Two inductive switches tell a lifting table that it is about to reach its hard stops. They need a holder on the machine's floor plate.

Datum: the plate's top for heights, the switches' sensing faces for depth.
- Switches: M12 x 1, 35 mm long, horizontal, one above the other at 27 and 105 mm height. Each has two nuts, 17 mm across flats.
- Each must trip 1 mm before its hard stop. The table and frame vary by more than that, so each height has to be set on the machine.
- No metal may surround the first 10 mm behind a sensing face.
- The plate has two M5 threads, 16 mm apart, 36 mm behind the faces.
- A fixed plate overhead leaves 125 mm of height.
- No working load, only vibration from driving.
- 300 a year, indoors.

A plain angle is enough: a foot on the plate and an upright for both switches. It is laser-cut from 3 mm S235, bent once and zinc plated.

The upright stands 15 mm behind the sensing faces. With a 4 mm nut in front of it, 11 mm of each switch is still free of metal. It is 32 mm wide, which gives the 17 mm nuts a full seat, and 121 mm high, 4 mm under the plate above.

Each switch sits in a vertical slot, 13 mm wide and 19 mm long, rather than a round hole. That gives about 3 mm of travel up and down, so the 1 mm trip point is set on the finished machine and then clamped between the two nuts.

The foot reaches backward, away from the moving table, and has two 5.5 mm holes for the M5 screws.

The part in build123d (millimetres):

```python
"""Switch bracket.
z counts from the ground under the machine, so the floor plate's top is at z = 30.
The upright's front is at x = 0, and the switches' sensing faces are at x = -15."""

import math
from build123d import *

CLEARANCE = 25
BASE_T = 5
SHEET_T = 3
BEND_R = 3
FLOOR_Z = CLEARANCE + BASE_T
WASHER_T = 5
STROKE = 60
OVERTRAVEL = 1.5  # from each end of the stroke to its hard stop; the limit switch trips on the way
LIFT_BASE_Z = 155
GUIDE_FLANGE_T = 8
ROD_Z = LIFT_BASE_Z - GUIDE_FLANGE_T - STROKE - OVERTRAVEL
SWITCH_EARLY = 1
SWITCH_PLATE_W = 32
SWITCH_FOOT = 32
SWITCH_SLOT = (19, 13)
SWITCH_FOOT_SCREW = (21, 8)
FLAG_H = 23
FREE = {3: 3.4, 4: 4.5, 5: 5.5, 6: 6.6, 8: 9}  # clearance holes
SIDES = (1, -1)  # left, right
HIGH = (Align.CENTER, Align.CENTER, Align.MAX)
CUT = Mode.SUBTRACT


def round_off(sketch, points, r):
    fillet([v for v in sketch.vertices() if any(math.dist((v.X, v.Y), p) < 0.01 for p in points)], r)


def bored(places, d, depth):
    """Holes from each place along its -z."""
    with Locations(*places):
        Cylinder(d / 2, depth, align=HIGH, mode=CUT)


def on(points, z, turned=False):
    return [Pos(x, y, z) * Rot(180 * turned, 0, 0) for x, y in points]


def folded(*points):
    """Section of a sheet that is bent along this middle line, in the XZ plane."""
    ways = [(Vector(b) - Vector(a)).normalized() for a, b in zip(points, points[1:])]
    normals = [Vector(-w.Y, w.X) * SHEET_T / 2 for w in ways]
    shifts = [normals[0], *((a + b) / (1 + math.cos(math.radians(a.get_angle(b)))) for a, b in zip(normals, normals[1:])), normals[-1]]
    left, right = [[Vector(p) + s * k for p, s in zip(points, shifts)] for k in SIDES]
    with BuildSketch(Plane.XZ) as section:
        with BuildLine():
            Polyline(*left, *right[::-1], close=True)
        make_face()
        for k, (a, b) in enumerate(zip(ways, ways[1:]), 1):
            inner, outer = (left[k], right[k]) if a.cross(b).Z > 0 else (right[k], left[k])
            round_off(section, [(inner.X, inner.Y)], BEND_R)
            round_off(section, [(outer.X, outer.Y)], BEND_R + SHEET_T)
    return section.sketch


SWITCH_FEET = [(SWITCH_FOOT_SCREW[0], k * SWITCH_FOOT_SCREW[1]) for k in SIDES]
FOOT_MID = FLOOR_Z + SHEET_T / 2
FLAG_Z = ROD_Z - WASHER_T  # top of the flag, a bent steel strip that hangs from the table for the switches to sense; here the table is down
SWITCH_ZS = [FLAG_Z - FLAG_H - OVERTRAVEL + SWITCH_EARLY, FLAG_Z - SHEET_T - BEND_R + STROKE + OVERTRAVEL - SWITCH_EARLY]  # they see the lower and the upper edge of the flag's face
SWITCH_FOLD = [(SWITCH_FOOT, FOOT_MID), (SHEET_T / 2, FOOT_MID), (SHEET_T / 2, SWITCH_ZS[1] + SWITCH_PLATE_W / 2)]

with BuildPart() as bracket:
    extrude(folded(*SWITCH_FOLD), SWITCH_PLATE_W / 2, both=True)
    bored(on(SWITCH_FEET, FLOOR_Z + SHEET_T), FREE[5], SHEET_T)
    with BuildSketch(Plane.YZ):
        with Locations(*[(0, z) for z in SWITCH_ZS]):
            SlotOverall(*SWITCH_SLOT, rotation=90)
    extrude(amount=SHEET_T, mode=CUT)

result = bracket.part
```
